This plate is the rear floor of a cleaning robot's welded frame, 150 a year, and works in splashed water. Measured from the centreline and rearward from the line of two columns (M10 screws at x ±178), it takes: two swivel casters at (±196, 63), each on four M5 screws 46 mm square, with a wheel that trails 18 mm and carries up to 400 N; two 10 mm rails on top with inner faces at ±146 and 40 mm tabs centred at 30; a battery cradle's M5 screws from below at (±156, −17) and (±156, 79); and a charging block's two M4-size screws at (±12, 104), which may be pushed forward with 100 N. The battery, 268 mm wide, passes up through the plate's level from −33 to 95, while its cradle, a trough 282 mm wide with flanges out to ±164, stays below, a hose in a 22 mm grommet passes at (−200, −29), a 3 mm cable passes at (68, 98), and the drive wheels turn ahead of −60. Between them the axle and its pump, within x ±134, reach back to −36 at the plate's level.

The battery takes the middle and the axle the space ahead of it, so the plate becomes a U: two pads joined by a 14 mm strip behind a 284 mm opening. I cut it by laser from 12 mm S235, which welds well. Holes under 12 mm are drilled in a jig, and the four cradle holes are tapped M5, with 12 mm of thread available.

A caster hangs 40 mm outside its rail, and its wheel can swing 18 mm further out. Over the 120 mm of rail on the plate, less the tab's notch and one M5 hole, 400 × 58/(75 × 12²/6) = 12.9 MPa.

The strip is the weaker place. With 100 N at its middle and free ends, it sees 7,100/(12 × 14²/6) = 18 MPa. The cable notch leaves 10 mm of it at x = 68, where the moment is lower and the stress about the same.

The rail tabs drop into notches that open to the battery's side, and each tab lies against the outer edge. Each rail's outer face crosses the front cradle hole on its side, so the weld there stops 10 mm short of the hole on both sides and leaves the thread clean. Powder coating follows welding.

The part in build123d (millimetres):

```python
"""Rear plate. z = 0 is its underside; y runs rearward, and the line of the two columns lies at y = 205."""

from build123d import *

SIDES = (-1, 1)
CLEAR = {3: 3.4, 4: 4.5, 5: 5.5, 6: 6.6, 8: 9, 10: 11}  # ISO 273 medium clearance holes
PLATE_T = 12
PLATE_X = 228
PLATE_GAP = (4, 152)
PLATE_REAR = 316
RAIL_X = 146
RAIL_T = 10
RAIL_TABS = (-50, 235)
RAIL_TAB_L = 40
COLUMN_X = 178
COLUMN_Y = (-170, 205)
COLUMNS = [(s * COLUMN_X, y) for s in SIDES for y in COLUMN_Y]
CASTERS = [(0, -228), (-196, 268), (196, 268)]
CASTER_BOLTS = [(x, y) for x in (-23, 23) for y in (-23, 23)]
BATTERY_Y = 236
CRADLE_X = 141
CRADLE_BOLTS = [(s * 156, y) for s in SIDES for y in (-48, 48)]
CONTACT_BOLTS = [(s * 12, PLATE_REAR - 7) for s in SIDES]
REAR_CABLE_X = 68
OUTLET = (-200, -25)
HOSE_WAY = (OUTLET[0], 176)
ADD = Mode.ADD
CUT = Mode.SUBTRACT


def around(centre, spots):
    return [(centre[0] + u, centre[1] + v) for u, v in spots]


def raised(sketch, a, b, mode=ADD, along="z", taper=0):
    """Extrudes a sketch. Its two axes are x, y along z; y, z along x; and x, z along y."""
    plane, way = {"z": (Plane.XY, 1), "x": (Plane.YZ, 1), "y": (Plane.XZ, -1)}[along]
    extrude(plane.offset(way * a) * sketch, amount=abs(b - a), dir=plane.z_dir * way * (1 if b > a else -1), taper=taper, mode=mode)


def panes(spots, width, height, r=0):
    with BuildSketch() as sketch:
        with Locations(*spots):
            RectangleRounded(width, height, r) if r else Rectangle(width, height)
    return sketch.sketch


def pane(u0, u1, v0, v1, r=0):
    return panes([((u0 + u1) / 2, (v0 + v1) / 2)], abs(u1 - u0), abs(v1 - v0), r)


def block(u0, u1, v0, v1, a, b, r=0, mode=ADD, along="z"):
    raised(pane(u0, u1, v0, v1, r), a, b, mode, along)


def rounds(spots, d, a, b, mode=ADD, along="z"):
    with BuildSketch() as sketch:
        with Locations(*spots):
            Circle(d / 2)
    raised(sketch.sketch, a, b, mode, along)


def holes(spots, d, a, b, along="z"):
    rounds(spots, d, a, b, CUT, along)


def rail_slots(y):
    """A rail's tab lies against the outer side of its slot."""
    return panes([(s * (RAIL_X + RAIL_T + 0.2 - 8), y) for s in SIDES], 16, RAIL_TAB_L + 0.4)


with BuildPart() as part:
    block(-PLATE_X, PLATE_X, PLATE_GAP[1], PLATE_REAR, 0, PLATE_T, r=8)
    block(-CRADLE_X - 1, CRADLE_X + 1, PLATE_GAP[1] - 20, PLATE_REAR - 14, 0, PLATE_T, r=4, mode=CUT)
    raised(rail_slots(RAIL_TABS[1]), 0, PLATE_T, CUT)
    raised(panes([(REAR_CABLE_X, PLATE_REAR - 14)], 16, 8, 3), 0, PLATE_T, CUT)
    holes([HOSE_WAY], 22, 0, PLATE_T)
    holes(COLUMNS[1::2], CLEAR[10], 0, PLATE_T)
    holes(around(CASTERS[1], CASTER_BOLTS) + around(CASTERS[2], CASTER_BOLTS), CLEAR[5], 0, PLATE_T)
    holes(around((0, BATTERY_Y), CRADLE_BOLTS), 5, 0, PLATE_T)
    holes(CONTACT_BOLTS, CLEAR[4], 0, PLATE_T)

result = part.part
```
